Lower leg of a toy animal: a bent link that carries a coupling end at each side, one of them the foot. The datum is the corner where the two end axes meet, at 108 degrees.

- Each end's base is 24 mm across and lies 15 mm from the corner. Its socket is 19 mm wide and 1.9 deep, with two opposite 3 mm keyways, 20.2 mm across. On one end they lie square to the link's plane, on the other 45 degrees from that.
- The ends must neither turn nor come off when a child pulls with 22 N.
- Other links should also snap across it on the outside of the bend. They have a bar 16 mm wide and a saddle of 16.1 mm, with cheeks 7.6 mm deep. Barbs in the cheeks, 4 wide and 0.4 high, hook 5.4 mm from the saddle's floor.
- Hands hold it there, so nothing on it may be easy to bend or break.
- 80,000 a year.

The link is a short beam between two 24 mm flanges, moulded in ABS like a structural rib. It is 16 mm wide to fit the other links' saddle, and 9 mm deep. Pockets from both sides leave a 1.8 mm web and three 1.5 mm ribs, so the beam has no thick core that would sink.

A 22 N pull along one end's axis passes 6.6 mm from the beam's middle: 145 N mm, under 2 MPa.

On the outside of the bend two cheeks, 16.2 mm apart and 4 high, locate a crossing bar. They are solid, because hands reach them. Recesses in the beam's sides take the other link's barbs, so the snap needs no spring here. The flanges lean in toward the inside of the bend, and that sets the beam's place. With its floor 3.7 mm from the corner, they leave 8.3 mm on each side of the middle where the other link's cheeks end, for cheeks that need 8. With the floor 1.8 mm further from the corner they would leave 7.1, and that link would stop about 1.3 mm short of its seat, with its barbs short of the recesses. The inside of the bend is rounded.

Each end sits on a keyed ring. The rings taper by 10 degrees for the mould's sake: two slides at right angles come in 9 degrees off each end's axis, and still draw free.

The part in CadQuery (millimetres):

```python
"""Shin middle. The 108 degree middle. Its notch lies open to hands on the outside of the bend, so its cheeks are stiff, and only the other link's barbs catch."""

import math
import cadquery as cq

DRAFT = 0.7  # ribs, bores and pockets
PLAY = 0.2  # between mouldings that slide together or turn
END_R = 12
BARB_W = 4
WINDOW_W = BARB_W + 0.6
SOCKET_D = 19
KEY_W = 3
KEY_R = 10.1
SPIGOT_BORE, SPIGOT_H = 16, 1.7
SHIN = 15
SHIN_ANGLE = 108
SHIN_CLOCKS = (45, 0)
SHIN_TAPER = 10  # of its spigots, which the slides leave aslant
FLANGE_RIM, FLANGE_HUB = 1.5, 2
BAR, WEB = 16, 6.5  # the notch is as long as the bar is wide
CHEEK_H = 7.6  # of the crossing link, whose cheeks reach down this beam's sides
NOTCH_CATCH, NOTCH_BARB = 5.4, 0.4
SHIN_FLOOR, SHIN_BACK, SHIN_ROUND, SHIN_CHEEK = -3.7, -12.7, 4.5, 4  # the floor lies so near the corner that a crossing link's cheeks pass between the leaning flanges


def slope(length, degrees=DRAFT):
    return length * math.tan(math.radians(degrees))


def turned(degrees):
    return cq.Location((0, 0, 0), (0, 0, 1), degrees)


def keyed_round(grow=0.0):
    """The section of a link end's socket, with its keys on y."""
    r, x, key = SOCKET_D / 2 + grow, KEY_W / 2 + grow, KEY_R + grow
    y = math.sqrt(r**2 - x**2)
    return (
        cq.Workplane("XY")
        .moveTo(x, y)
        .lineTo(x, key)
        .lineTo(-x, key)
        .lineTo(-x, y)
        .threePointArc((-r, 0), (-x, -y))
        .lineTo(-x, -key)
        .lineTo(x, -key)
        .lineTo(x, -y)
        .threePointArc((r, 0), (x, y))
        .close()
    )


def spigot(taper):
    """The ring on z = 0 that enters a link end's socket, keyed and welded in it."""
    bore = cq.Solid.makeCone(SPIGOT_BORE / 2, SPIGOT_BORE / 2 + slope(SPIGOT_H, taper), SPIGOT_H)
    return keyed_round(-0.02).extrude(SPIGOT_H, taper=taper).cut(bore)


def flange(taper):
    """The disc that carries a link end on z = 0."""
    return (
        cq.Workplane("XZ")
        .polyline([(0, 0), (END_R, 0), (END_R, -FLANGE_RIM), (3, -FLANGE_HUB), (0, -FLANGE_HUB)])
        .close()
        .revolve(360, (0, 0), (0, 1))
        .union(spigot(taper))
    )


def catch_grooves(floor):
    """The recesses in a bar's sides for the barbs of the link that crosses it."""
    return (
        cq.Workplane("XY", origin=(0, 0, floor - CHEEK_H))
        .pushPoints([(0, side * BAR / 2) for side in (-1, 1)])
        .box(WINDOW_W, 2 * NOTCH_BARB + 0.1, CHEEK_H - NOTCH_CATCH, centered=(True, True, False))
    )


def facing(length, degrees):
    """The base of an end whose axis lies in the link's plane XZ, turned from +z toward +x."""
    return cq.Location((0, 0, 0), (0, 1, 0), degrees) * cq.Location((0, 0, length))


SHIN_FACES = [facing(SHIN, side * (180 - SHIN_ANGLE / 2)) for side in (-1, 1)]
SHIN_ENDS = [face * turned(clock) for face, clock in zip(SHIN_FACES, SHIN_CLOCKS)]

root = [(SHIN_FACES[1] * cq.Location((x, 0, -FLANGE_RIM + 0.2))).toTuple()[0] for x in (-WEB - 0.7, BAR / 2 + 0.5)]
cheek, crest = (BAR + PLAY) / 2, SHIN_FLOOR + SHIN_CHEEK
half = [(cheek, SHIN_FLOOR), (cheek, crest), (cheek + 1.6, crest), (cheek + 3, SHIN_FLOOR), *[(p[0], p[2]) for p in root]]
outline = cq.Wire.makePolygon([(x, 0, z) for x, z in half + [(-x, z) for x, z in half[::-1]]], close=True)
drafted = outline.offset2D(-slope(BAR / 2), "intersection")[0].translate(cq.Vector(0, BAR / 2, 0))
middle = cq.Workplane(obj=cq.Solid.makeLoft([outline, drafted], True)).mirror("XZ", union=True)

# rounded on the inside of the bend
side = BAR / 2 + 0.1
rounded = (
    cq.Workplane("YZ", origin=(-SHIN - END_R, 0, 0))
    .polyline([(0, SHIN_BACK - 0.05), (side, SHIN_BACK + 0.05), (side, SHIN), (-side, SHIN), (-side, SHIN_BACK + 0.05)])
    .close()
    .extrude(2 * (SHIN + END_R))
    .edges("|X")
    .filter(lambda e: SHIN_BACK < e.Center().z < 0)
    .fillet(SHIN_ROUND)
)
middle = middle.intersect(rounded)

# pockets in both sides leave a web and three ribs
pocket = (
    cq.Sketch()
    .trapezoid(24.1, SHIN_FLOOR - SHIN_BACK - 3.4, SHIN_ANGLE / 2, angle=180)
    .rarray(4.6, 1, 3, 1)
    .rect(1.5, BAR, mode="s")
)
pockets = (
    cq.Workplane("XZ", origin=(0, BAR / 2, (SHIN_FLOOR + SHIN_BACK) / 2))
    .placeSketch(pocket)
    .extrude(BAR / 2 - 0.9, taper=1)
)
middle = middle.cut(pockets).cut(pockets.mirror("XZ"))
middle = middle.cut(catch_grooves(SHIN_FLOOR))

for end in SHIN_ENDS:
    middle = middle.union(cq.Workplane(obj=flange(SHIN_TAPER).val().moved(end)))

result = middle
```
